In a hand drill, a bevel gear on the crank drives this smaller wheel, which turns the spindle 1.5 times as fast. Distances run from the point where the two axes cross at 90°.

- Gear: iron, 24 teeth, module 2.25, 20° pressure angle, 1.8 mm addendum and 2.25 mm dedendum. Backlash of the pair 0.2 mm, shared equally.
- Spindle: 9.96 mm, with a hole for a 3 × 16 mm spring pin at 44.
- Frame: a 15 mm post ends at 20. The front bearing's face is at 56, with a 0.5 mm shim, 16 mm across, against it. This wheel must stop the spindle from being pulled out, with 0.15 mm of end play.
- Torque: 5.4 N m, both ways.
- Oiled now and then, no cover.
- The works has no bevel generator and cuts teeth with a 2 mm end mill.

Sixteen teeth give the ratio. On this cone they count as 19, so the flanks are not undercut. Each works 1.5 times as often as the gear's, so the wheel is C45, turned from bar, with milled teeth.

The root rounds shrink toward the apex and are still about 1 mm at the teeth's small ends, where the 2 mm cutter must pass. Every gap is cut 0.1 mm wider than half the pitch, which is half the pair's backlash. The outside is 39 mm, and the gaps end on a disc, 2 mm thick at its rim, that ties the teeth together at the back.

The hub runs on to 55.35, which leaves 0.15 mm to the shim. It therefore does the work of a separate collar when the drill is pulled back. At 16 mm in diameter it has 3 mm of wall round the bore and matches the shim and the pin's length. The pin sees 540 N at each side of the shaft, far below its 6.3 kN rating in double shear.

The model, in FreeCAD:

```python
"""Pinion."""

import FreeCAD as App
import Part
from FreeCAD import Vector
from math import acos, asin, atan, cos, hypot, pi, radians, sin, tan

END_PLAY = 0.15
SEAT_EDGE = 0.3
JOURNAL_D = 10
PIN_D = 3
PIN_ANGLE = 45
SHIM_T = 0.5
NOSE_FROM = 56
MODULE, PRESSURE_ANGLE, GEAR_TEETH, PINION_TEETH = 2.25, 20, 24, 16
ADDENDUM, DEDENDUM, BACKLASH, FACE, ROOT_R = 0.8 * MODULE, MODULE, 0.2, 6, 1.25  # stub teeth
CONE = MODULE * hypot(GEAR_TEETH, PINION_TEETH) / 2
PINION_D, PINION_FRONT, PINION_FLOOR, PINION_BACK = 39, 23.5, 30, 32
PINION_RIM, PINION_DISH, PINION_DISH_R = 1.5, 0.8, 2
PINION_HUB_D, PINION_HUB_END, PINION_PIN_Z = 16, NOSE_FROM - SHIM_T - END_PLAY, 44


def cone_angles(teeth):
    """Root, pitch and tip cone of a bevel wheel."""
    pitch = asin(MODULE * teeth / 2 / CONE)
    return pitch - atan(DEDENDUM / CONE), pitch, pitch + atan(ADDENDUM / CONE)


def tooth_gap(teeth, z):
    """The gap between two spherical involute flanks, cut square to the axis at z."""
    root, pitch, tip = cone_angles(teeth)
    base = asin(sin(pitch) * cos(radians(PRESSURE_ANGLE)))

    def involute(cone):
        return acos(cos(cone) / cos(base)) / sin(base) - acos(tan(base) / tan(cone)) if cone > base else 0

    flank = []
    for i in range(9):
        cone = root + (tip - root) * i / 7
        half = (pi + BACKLASH / MODULE) / 2 / teeth + involute(cone) - involute(pitch)
        flank.append(Vector(z * tan(cone) * cos(half), z * tan(cone) * sin(half), z))

    # root fillet, between the floor of the gap and the radial foot of the flank
    x, y = flank[0].x, flank[0].y
    r = ROOT_R * z / (CONE * cos(root))
    setback = r * tan((pi / 2 - atan(y / x)) / 2)
    start = Vector(x, y - setback, z)
    middle = Vector(x + r - r * r / hypot(r, setback), y - setback + r * setback / hypot(r, setback), z)
    end = Vector(x + setback * x / hypot(x, y), y + setback * y / hypot(x, y), z)
    upper = [end] + [p for p in flank if p.x > end.x]

    def opposite(p):
        return Vector(p.x, -p.y, p.z)

    lower = [opposite(p) for p in upper]
    lower_flank = Part.BSplineCurve()
    lower_flank.interpolate(lower)
    upper_flank = Part.BSplineCurve()
    upper_flank.interpolate(upper[::-1])

    return Part.Wire([
        Part.Arc(opposite(start), opposite(middle), lower[0]).toShape(),
        lower_flank.toShape(),
        Part.LineSegment(lower[-1], upper[-1]).toShape(),
        upper_flank.toShape(),
        Part.Arc(end, middle, start).toShape(),
        Part.LineSegment(start, opposite(start)).toShape(),
    ])


def tooth_gaps(teeth, floor):
    """All gaps: each tapers to the cones' apex, and ends on the disc that backs the teeth."""
    gap = Part.makeLoft([tooth_gap(teeth, z) for z in (floor / 2, floor)], True, True)
    return [gap.rotated(Vector(0, 0, 0), Vector(0, 0, 1), (i + 0.5) * 360 / teeth) for i in range(teeth)]


def bevel_front(teeth, d, front):
    """A wheel's outline from its front face, over the toe and the tips, to its rim."""
    _, pitch, tip = cone_angles(teeth)
    toe = (CONE - FACE) / cos(tip - pitch)
    r, z = toe * sin(tip), toe * cos(tip)
    return [(r - (front - z) / tan(pitch), front), (r, z), (d / 2, d / 2 / tan(tip))]


def make_pinion_blank():
    dish_w = (PINION_D - PINION_HUB_D) / 2 - PINION_RIM

    def dish_corner(r, angles):
        """Points on a rounded corner of the dish, whose centre is at radius r."""
        z = PINION_BACK - PINION_DISH + PINION_DISH_R
        return [Vector(r + PINION_DISH_R * cos(a), 0, z + PINION_DISH_R * sin(a)) for a in angles]

    rim_angle = -asin((PINION_DISH_R - PINION_DISH) / PINION_DISH_R)
    outer = dish_corner(
        PINION_HUB_D / 2 + dish_w - PINION_DISH_R, (rim_angle, (rim_angle - pi / 2) / 2, -pi / 2)
    )
    inner = dish_corner(PINION_HUB_D / 2 + PINION_DISH_R, (-pi / 2, -3 * pi / 4, -pi))

    points = [
        (PINION_HUB_D / 2, PINION_HUB_END - SEAT_EDGE),
        (PINION_HUB_D / 2 - SEAT_EDGE, PINION_HUB_END),
        (JOURNAL_D / 2 + SEAT_EDGE, PINION_HUB_END),
        (JOURNAL_D / 2, PINION_HUB_END - SEAT_EDGE),
        (JOURNAL_D / 2, PINION_FRONT),
        *bevel_front(PINION_TEETH, PINION_D, PINION_FRONT),
        (PINION_D / 2, PINION_BACK),
    ]
    outline = Part.makePolygon([inner[-1]] + [Vector(r, 0, z) for r, z in points] + [outer[0]])
    profile = Part.Wire([
        *outline.Edges,
        Part.Arc(*outer).toShape(),
        Part.LineSegment(outer[-1], inner[0]).toShape(),
        Part.Arc(*inner).toShape(),
    ])
    return Part.Face(profile).revolve(Vector(0, 0, 0), Vector(0, 0, 1), 360)


pinion = make_pinion_blank().cut(tooth_gaps(PINION_TEETH, PINION_FLOOR))
pin_axis = Vector(cos(radians(PIN_ANGLE)), sin(radians(PIN_ANGLE)), 0)
pin_hole = Part.makeCylinder(
    PIN_D / 2, 2 * PINION_HUB_D, Vector(0, 0, PINION_PIN_Z) - pin_axis * PINION_HUB_D, pin_axis
)
pinion = pinion.cut(pin_hole)

result = pinion
Part.show(result)
```
